Eight tapered trusses, four folding arms and four braces, surround a cargo drone's frame. Each needs an upright 577 mm from its root, which makes 320 a year. There the top chord's under face stands 778.7 mm above the ground and falls outward at 12.3°; the low chord's upper face stands at 391.6 mm and rises at 12.8°. The chords are 20 mm square tube of 6061. The nearest diagonal's foot begins 12.5 mm from the upright's centre line, and a weld must still fit between. It carries up to 1 kN, pulling or pushing, in weather and constant vibration, and every gram counts.

Room for the weld settles the width. A 16 mm tube leaves 4.5 mm to the diagonal's foot, where a 20 mm one would leave 2.5. It also stands 2 mm in from each side of the chord, where the chord's corner is already rounding off.

Strength asks for little. With a 1.2 mm wall the tube has 2,390 mm⁴, and would buckle at π² × 70,000 × 2,390 / 387² = 11 kN, against 1 kN. The length weighs about 70 g.

I saw it from 6061-T6, the chords' own alloy, to 387 mm on the centre line. The ends are mitred at 12.8° and 12.3°, leaning opposite ways, so each lies flat on the middle of its chord. The chords' corners are rounded, to 5 mm on the top one and 4 mm on the low one, so at the tube's two side walls the seam gapes by up to 1 mm at the top and 0.5 mm at the foot, and the welder fills that with rod. It has no holes.

CAD program (build123d, mm):

```python
"""Arm middle post. It lies along x, with its foot on the low chord at x = 0 and y toward the truss's root."""

import math
from typing import NamedTuple
from build123d import *

RAIL_TUBE, BEAM_TUBE = (25, 25, 2.5), (25, 50, 2.5)
BOTTOM_RAIL_TUBE, SKID_BEAM_TUBE, FLOOR_TUBE = (25, 50, 3), (40, 50, 2.5), (25, 25, 1.5)
CHORD_TUBE, HEAVY_TUBE, LIGHT_TUBE = (20, 20, 2), (20, 20, 2.5), (20, 20, 1.5)
WEB_TUBE, SPAR_WEB_TUBE = (16, 16, 1.2), (12, 12, 1)
RUNG_TUBE, MAST_TUBE = (20, 0, 1.2), (28, 0, 2)
SKID_RAIL_TUBE = (25, 25, 2)
SLEEVE_TUBE, RAIL_SLEEVE_TUBE = (12, 0, 1.5), (14, 0, 1.5)  # keep an M8 or M10 bolt from crushing a tube
RAIL, CHORD, SLEEVE_HOLE = RAIL_TUBE[0], CHORD_TUBE[0], SLEEVE_TUBE[0] + 0.2
POST_X, SIDE_Y, TOP_Z, BOTTOM_Z = 830, 380, 915, 250
BOOM_X = 215
SKID_BEAM_X = 700
INNER_Y, OUTER_Y = SIDE_Y - RAIL / 2, SIDE_Y + RAIL / 2
FLOOR_Z = BOTTOM_Z + RAIL / 2
KEEL_Z = FLOOR_Z - BEAM_TUBE[1]
MAST_X, MAST_Y = 1400, 1395
UPPER_Z, LOWER_Z = 680, 495
CHEEK_Y = MAST_Y
CHEEK_LENGTH = 180
BOOM_POST_Y, BOOM_END_Y, BOOM_FOOT_Z = 1835, 2200, 455
ARM_LENGTH = 1120
ARM_POSTS, BOOM_POSTS = (220, 577, 910), (225, 535, 790)  # from the root
SPAR_RUN = 175
WEB_GAP = 26  # from a post's middle to the foot of a diagonal
FORK_BACK = 24
SPAR_HINGE_X = 255
LOCK_OFFSET = 33
COLLAR_SEAT = 20
LOCK_BACK = 38
TRUSS_LENGTH = ARM_LENGTH - FORK_BACK - COLLAR_SEAT
SPAR_ROOT_X, SPAR_TIP_X = SPAR_HINGE_X + FORK_BACK, MAST_X - LOCK_OFFSET - LOCK_BACK
MAST_TOP_Z, MAST_FOOT_Z = 755, 400
MAST_L = MAST_TOP_Z - MAST_FOOT_Z
MOUNT_BOLTS = (14, 30)
MODULE = 4
PINION_TEETH = 17
WHEEL_TEETH = 31
WHEEL_STEP, PINION_STEP = MODULE * WHEEL_TEETH, MODULE * (PINION_TEETH + WHEEL_TEETH) / 2
OUTPUT_Y = (3 * WHEEL_STEP + 2 * PINION_STEP) / 2
CRANK_Y = -OUTPUT_Y + WHEEL_STEP + PINION_STEP
SKID_X = 75
STRUT_SPAN = 1590
SKID_RAIL_Y = 255
BUFFER_BOSS = (18, 44)
SLING_Y = 330
SLING_SLEEVE = (15, 32)
PANEL_RIVET_ZS = (290, 480, 670, 860)
BELLY_RIVET_YS = (-298, -130, 130, 298)
ENGINE_MOUNT_Y = 165
STRAP_BOLT_Y = 315
BULKHEAD_SCREW_YS = (-300, 0, 300)
TRAY_SCREW_YS = (-220, 220)
DECK_SCREW_Y = 150
PITCH = {3: 0.5, 4: 0.7, 5: 0.8, 6: 1, 8: 1.25, 10: 1.5, 12: 1.75, 16: 2}
CLEAR = {3: 3.4, 4: 4.5, 5: 5.5, 6: 6.6, 8: 9, 10: 11, 12: 13.5}
RIVET_HOLE, NUT_HOLE = 4.1, {4: 6.1, 6: 9.1}  # the frame's are drilled after welding, through the clamped sheets


def cos(degrees):
    return math.cos(math.radians(degrees))


def tan(degrees):
    return math.tan(math.radians(degrees))


class Bore(NamedTuple):
    """A drilled hole: mouth, direction, size and depth; if tapped, d and depth are the thread's."""

    mouth: tuple
    way: tuple
    d: float
    depth: float
    tap: bool = False
    sink: float = 0
    ream: bool = False
    fine: float = 0

    @property
    def pitch(self):
        return self.fine or PITCH[self.d]


def hole_of(bore):
    """The metal that a hole takes away. Under a thread the core hole runs three pitches on."""
    place = Plane(origin=bore.mouth, z_dir=bore.way)
    tool = Solid.make_cylinder(bore.d / 2, bore.depth + 1, place.offset(-1))
    if bore.tap:
        tool += Solid.make_cylinder((bore.d - bore.pitch) / 2, bore.depth + 3 * bore.pitch, place)
    if bore.sink:
        tool += Solid.make_cone(bore.sink / 2, bore.d / 2, (bore.sink - bore.d) / 2, place)
    return tool


def drilled(bores):
    return [hole_of(bore) for bore in bores]


class Tube(NamedTuple):
    """A sawn length along x. The mitres lean in the plane of the truss, x y; place is where it lies in that plane."""

    stock: tuple
    length: float
    mitres: tuple = (0, 0)
    bores: tuple = ()
    place: Location = Location()


def member(stock, a, b, face_a, face_b):
    """The tube from a to b in a truss, whose ends butt on faces that slope by these angles."""
    slope = math.degrees(math.atan2(b[1] - a[1], b[0] - a[0]))
    return Tube(stock, math.dist(a, b), tuple((slope - face) % 180 - 90 for face in (face_a, face_b)), place=Location((*a, 0), slope))


def wall_holes(stock, xs, face, d, through=False):
    """Holes along a tube, into the face that looks along face = (y, z)."""
    across = stock[0] if face[0] else stock[1] or stock[0]
    return tuple(Bore((x, face[0] * across / 2, face[1] * across / 2), (0, -face[0], -face[1]), d, across if through else stock[2] + 1) for x in xs)


def tapered_truss(name, length, posts, top_stock, rising=True):
    """Chords that run from the frame's rails to the spar's depth, with posts and falling diagonals, and rising ones too if asked."""
    slopes = [math.degrees(math.atan2(tip - root, length)) for root, tip in ((TOP_Z, UPPER_Z), (BOTTOM_Z, LOWER_Z))]
    top = lambda s: (s, TOP_Z + s * tan(slopes[0]) - CHORD / 2 / cos(slopes[0]))
    low = lambda s: (s, BOTTOM_Z + s * tan(slopes[1]) + CHORD / 2 / cos(slopes[1]))
    tubes = {f"{name} top chord": member(top_stock, (0, TOP_Z), (length, UPPER_Z), 90, 90), f"{name} low chord": member(CHORD_TUBE, (0, BOTTOM_Z), (length, LOWER_Z), 90, 90)}
    for size, s in zip(BAYS, posts):
        tubes[f"{name} {size} post"] = member(WEB_TUBE, low(s), top(s), slopes[1], slopes[0])
    for size, a, b in zip(BAYS, (0, *posts), (*posts, length)):
        tubes[f"{name} {size} tie"] = member(WEB_TUBE, low(b - WEB_GAP), top(a + WEB_GAP), slopes[1], slopes[0])
        if rising:
            tubes[f"{name} {size} strut"] = member(WEB_TUBE, low(a + WEB_GAP), top(b - WEB_GAP), slopes[1], slopes[0])
    return tubes


BAYS = ("long", "middle", "short", "end")
CHEEK_IN_Y, CHEEK_OUT_Y = CHEEK_Y - CHEEK_LENGTH / 2, CHEEK_Y + CHEEK_LENGTH / 2
WEB_LOW_Z, WEB_TOP_Z = LOWER_Z + CHORD / 2, UPPER_Z - CHORD / 2
RAIL_START_X, ACROSS = POST_X - RAIL / 2, 2 * INNER_Y
BOOM_BAY = BOOM_END_Y - BOOM_POST_Y
SKID_RAIL_X = SKID_X - (STRUT_SPAN + 2 * RAIL) / 2


def from_side(ys):
    return [INNER_Y + y for y in ys]


def both(value):
    return (-value, value)


def floor_holes(stock, through=(), top=(), under=()):
    """A cross member's holes: (ys, diameter) right through, in its top and in its underside."""
    return sum((wall_holes(stock, from_side(ys), (0, z), d, thru) for rows, z, thru in ((through, 1, True), (top, 1, False), (under, -1, False)) for ys, d in rows), ())


TUBES = {
    "Side rail": Tube(RAIL_TUBE, 2 * RAIL_START_X),
    "Bottom rail": Tube(BOTTOM_RAIL_TUBE, 2 * RAIL_START_X),
    "Corner post": Tube(RAIL_TUBE, TOP_Z + RAIL / 2 - KEEL_Z, bores=wall_holes(RAIL_TUBE, [z - KEEL_Z for z in PANEL_RIVET_ZS], (0, 1), RIVET_HOLE)),
    "Side post": Tube(RAIL_TUBE, TOP_Z - BOTTOM_Z - RAIL, bores=wall_holes(RAIL_TUBE, [z - FLOOR_Z for z in PANEL_RIVET_ZS], (0, 1), RIVET_HOLE)),
    # Cross members
    "Engine beam": Tube(BEAM_TUBE, ACROSS, bores=floor_holes(BEAM_TUBE, through=[(both(SLING_Y), SLING_SLEEVE[0] + 0.2), ([CRANK_Y + y for y in both(ENGINE_MOUNT_Y)], SLEEVE_HOLE)], under=[(BELLY_RIVET_YS, RIVET_HOLE)])),
    "Skid beam": Tube(SKID_BEAM_TUBE, ACROSS, bores=floor_holes(SKID_BEAM_TUBE, through=[(both(SKID_RAIL_Y), BUFFER_BOSS[0] + 0.2)], top=[(both(STRAP_BOLT_Y), NUT_HOLE[6])], under=[(BELLY_RIVET_YS, RIVET_HOLE)])),
    "Beam sleeve": Tube(SLEEVE_TUBE, BEAM_TUBE[1]),
    "Tank beam": Tube(RAIL_TUBE, ACROSS, bores=floor_holes(RAIL_TUBE, top=[(both(STRAP_BOLT_Y), NUT_HOLE[6])])),
    "Floor beam": Tube(FLOOR_TUBE, ACROSS),
    "End sill": Tube(FLOOR_TUBE, ACROSS, bores=wall_holes(FLOOR_TUBE, from_side(BULKHEAD_SCREW_YS), (-1, 0), NUT_HOLE[4])),
    "End tie": Tube(CHORD_TUBE, ACROSS, bores=wall_holes(CHORD_TUBE, from_side(BULKHEAD_SCREW_YS), (-1, 0), NUT_HOLE[4]) + wall_holes(CHORD_TUBE, from_side(TRAY_SCREW_YS), (1, 0), NUT_HOLE[4])),
    "Middle tie": Tube(CHORD_TUBE, ACROSS, bores=wall_holes(CHORD_TUBE, from_side(TRAY_SCREW_YS), (-1, 0), NUT_HOLE[4]) + floor_holes(CHORD_TUBE, top=[(both(DECK_SCREW_Y), NUT_HOLE[4])])),
    **tapered_truss("Arm", TRUSS_LENGTH, ARM_POSTS, HEAVY_TUBE),
    **tapered_truss("Boom", CHEEK_IN_Y - OUTER_Y, BOOM_POSTS, CHORD_TUBE, rising=False),
    "Ladder chord": Tube(LIGHT_TUBE, BOOM_END_Y - CHORD / 2 - CHEEK_OUT_Y),
    "Ladder post": member(WEB_TUBE, (0, WEB_LOW_Z), (0, WEB_TOP_Z), 0, 0),
    "Ladder diagonal": member(WEB_TUBE, (0, WEB_TOP_Z), (BOOM_BAY - 90, WEB_LOW_Z), 0, 0),
    "Ladder end post": Tube(LIGHT_TUBE, UPPER_Z + CHORD / 2 - BOOM_FOOT_Z),
    "Rung": Tube(RUNG_TUBE, 2 * BOOM_X - CHORD),
    "Spar chord": Tube(LIGHT_TUBE, SPAR_TIP_X - SPAR_ROOT_X),
    "Spar post": member(SPAR_WEB_TUBE, (0, WEB_LOW_Z), (0, WEB_TOP_Z), 0, 0),
    "Spar diagonal": member(SPAR_WEB_TUBE, (0, WEB_LOW_Z), (SPAR_RUN, WEB_TOP_Z), 0, 0),
    "Corner mast": Tube(MAST_TUBE, MAST_L, bores=sum((wall_holes(MAST_TUBE, (x, MAST_L - x), face, CLEAR[5], True) for x, face in zip(MOUNT_BOLTS, ((0, 1), (1, 0)))), ())),
    "Skid rail": Tube(SKID_RAIL_TUBE, STRUT_SPAN + 2 * RAIL, bores=wall_holes(SKID_RAIL_TUBE, [x - SKID_RAIL_X for x in both(SKID_BEAM_X)], (0, 1), RAIL_SLEEVE_TUBE[0] + 0.2, True)),
    "Rail sleeve": Tube(RAIL_SLEEVE_TUBE, RAIL),
    "Skid tie": Tube(SKID_RAIL_TUBE, 2 * SKID_RAIL_Y - RAIL),
}
tube = TUBES["Arm middle post"]

w, h, wall = tube.stock
with BuildPart() as piece:
    with BuildSketch(Plane.YZ.offset(-2 * w)) as section:
        if h:
            RectangleRounded(w, h, 2 * wall)
            RectangleRounded(w - 2 * wall, h - 2 * wall, wall, mode=Mode.SUBTRACT)
        else:
            Circle(w / 2)
            Circle(w / 2 - wall, mode=Mode.SUBTRACT)
    extrude(section.sketch, tube.length + 4 * w)
    split(bisect_by=Plane((0, 0, 0), z_dir=(1, -tan(tube.mitres[0]), 0)), keep=Keep.TOP)
    split(bisect_by=Plane((tube.length, 0, 0), z_dir=(1, -tan(tube.mitres[1]), 0)), keep=Keep.BOTTOM)
    if tube.bores:
        add(drilled(tube.bores), mode=Mode.SUBTRACT)

result = piece.part
```
